This part closes a compass case from below, presses its sealed capsule home and carries a small rocking lever. Measured from the dial's axis and the part's outer face at z = 0, the case's rim lies at z = 2, with a round well of 25.4 mm radius, a rear block 21.5 mm wide out to x = 38.3 and four M2 countersunk screws on a 27.4 mm radius at 45 degrees to the x axis; a rubber bead between radii 16.8 and 18.4 mm has its free underside at z = 4.5 and must be pushed up 0.4 mm. The lever, 3 mm wide but 18 mm at its inner end, reaches down to z = 1.65, runs along x on 2.4 mm trunnions 7.6 mm long at x = 15.5, z = 3.55, loads them downward with about 5 N, and must be stopped when its inner end has dropped about 1.5 mm from z = 2.75; 120,000 are needed a year, in non-magnetic material.

Pressing ring, lever bearing and cover all sit at set heights from the same face, so one zinc die casting holds them together better than separate pieces.

The floor is 1.2 mm thick, inside a rim that meets the case at z = 2. That floor also stops the lever: its inner end can fall 2.75 - 1.2 = 1.55 mm. A ring 1.6 mm wide rises to z = 4.9, which gives the bead its 0.4 mm of squeeze. A slot 3.2 mm wide at the floor lets the lever pass through it.

The cradle is a block with a round-bottomed trough, 2.6 mm wide and open at the top. It goes over the lever's trunnions, and the lever's load keeps them there. The ears keep the full 2 mm thickness for the 90 degree countersinks, which are cored in the die. Round the well and the rear block, the outline lies about 0.07 mm inside the case's edge, so the plate does not stand proud there.

CAD program (CadQuery, mm):

```python
"""Bottom plate."""

import cadquery as cq
from math import cos, radians, sin, tan

DRAFT = 1.5
CORE_DRAFT = 2.5
ROOT_R = 0.4
PLAY = 0.2
BASE_Z = 2
WELL_R = 25.5
BORE_R = 23.8
BLOCK_END = 38.4
BLOCK_W = 21.8
POCKET_W = 17.1
REAR_WALL = 1.8
EAR_CIRCLE = 27.4
EAR_D = 6
SCREW_D = 2
COUNTERSINK = 4.4
NOSE_R = 1.2
CUP_Z = 6.5
SEAL_FLOOR = 1.2
BEAD_H = 0.8
SQUEEZE = 0.4
FULCRUM_X, FULCRUM_Z, TRUNNION_D, TRUNNION_L = 15.5, 3.55, 2.4, 7.6
LEVER_W = 3
PLATE_T, REST_R, REST_W, CRADLE_L, CRADLE_W = 1.2, 17.6, 1.6, 5, 2
EARS = [(EAR_CIRCLE * cos(radians(a)), EAR_CIRCLE * sin(radians(a))) for a in range(45, 360, 90)]
SEAL_Z = CUP_Z - SEAL_FLOOR

rest_h, floor = SEAL_Z - BEAD_H + SQUEEZE - PLATE_T, (0, 0, PLATE_T)

# Drawn with the wide face down, then turned over
outline = (
    cq.Sketch()
    .push([((BLOCK_END - PLAY) / 2, 0)])
    .rect(BLOCK_END - PLAY, BLOCK_W - 2 * PLAY)
    .reset()
    .vertices()
    .fillet(NOSE_R)
)
block = cq.Workplane("XY").placeSketch(outline).extrude(BASE_Z, taper=2 * DRAFT)
plate = (
    cq.Workplane("XY")
    .circle(WELL_R - PLAY)
    .extrude(BASE_Z, taper=2 * DRAFT)
    .polarArray(EAR_CIRCLE - EAR_D / 2, 45, 360, len(EARS))
    .slot2D(2 * EAR_D - PLAY, EAR_D - PLAY)
    .extrude(BASE_Z, taper=2 * DRAFT)
    .union(block)
    .rotate((0, 0, BASE_Z / 2), (1, 0, BASE_Z / 2), 180)
)

recess = (
    cq.Workplane("XY", origin=floor)
    .circle(BORE_R - PLAY)
    .extrude(BASE_Z)
    .union(
        cq.Workplane("XY", origin=floor)
        .box(BLOCK_END - REAR_WALL - PLAY, POCKET_W, BASE_Z, centered=(False, True, False))
    )
    .edges("|Z")
    .fillet(NOSE_R)
    .faces("<Z")
    .edges()
    .fillet(ROOT_R)
)
plate = plate.cut(recess)

# Ring that presses the capsule home, and the cradle of the lever
ring = (
    cq.Workplane("XZ")
    .polyline([
        (REST_R - REST_W / 2 - PLAY, PLATE_T),
        (REST_R + REST_W / 2 + PLAY, PLATE_T),
        (REST_R + REST_W / 2, PLATE_T + rest_h),
        (REST_R - REST_W / 2, PLATE_T + rest_h),
    ])
    .close()
    .revolve(360, (0, 0, 0), (0, 1, 0))
)
cradle = (
    cq.Workplane("XY", origin=(FULCRUM_X, 0, PLATE_T))
    .rect(CRADLE_L, LEVER_W + 2 * (PLAY + CRADLE_W))
    .extrude(rest_h, taper=CORE_DRAFT)
)
slot_w = (LEVER_W + PLAY) / 2
slot_top = slot_w + rest_h * tan(radians(2 * CORE_DRAFT))
lever_slot = (
    cq.Workplane("YZ")
    .polyline([
        (-slot_w, PLATE_T),
        (slot_w, PLATE_T),
        (slot_top, PLATE_T + rest_h),
        (-slot_top, PLATE_T + rest_h),
    ])
    .close()
    .extrude(BORE_R - 1)
)
trunnion_slot = (
    cq.Workplane("XZ", origin=(FULCRUM_X, 0, FULCRUM_Z + TRUNNION_D + PLAY / 2))
    .slot2D(3 * TRUNNION_D + PLAY, TRUNNION_D + PLAY, 90)
    .extrude(TRUNNION_L / 2 + PLAY, both=True)
)
plate = plate.union(ring).union(cradle).cut(lever_slot).cut(trunnion_slot)

result = (
    plate.faces("<Z")
    .workplane(origin=(0, 0, 0))
    .pushPoints(EARS)
    .cskHole(SCREW_D + 2 * PLAY, COUNTERSINK, 90)
)
```
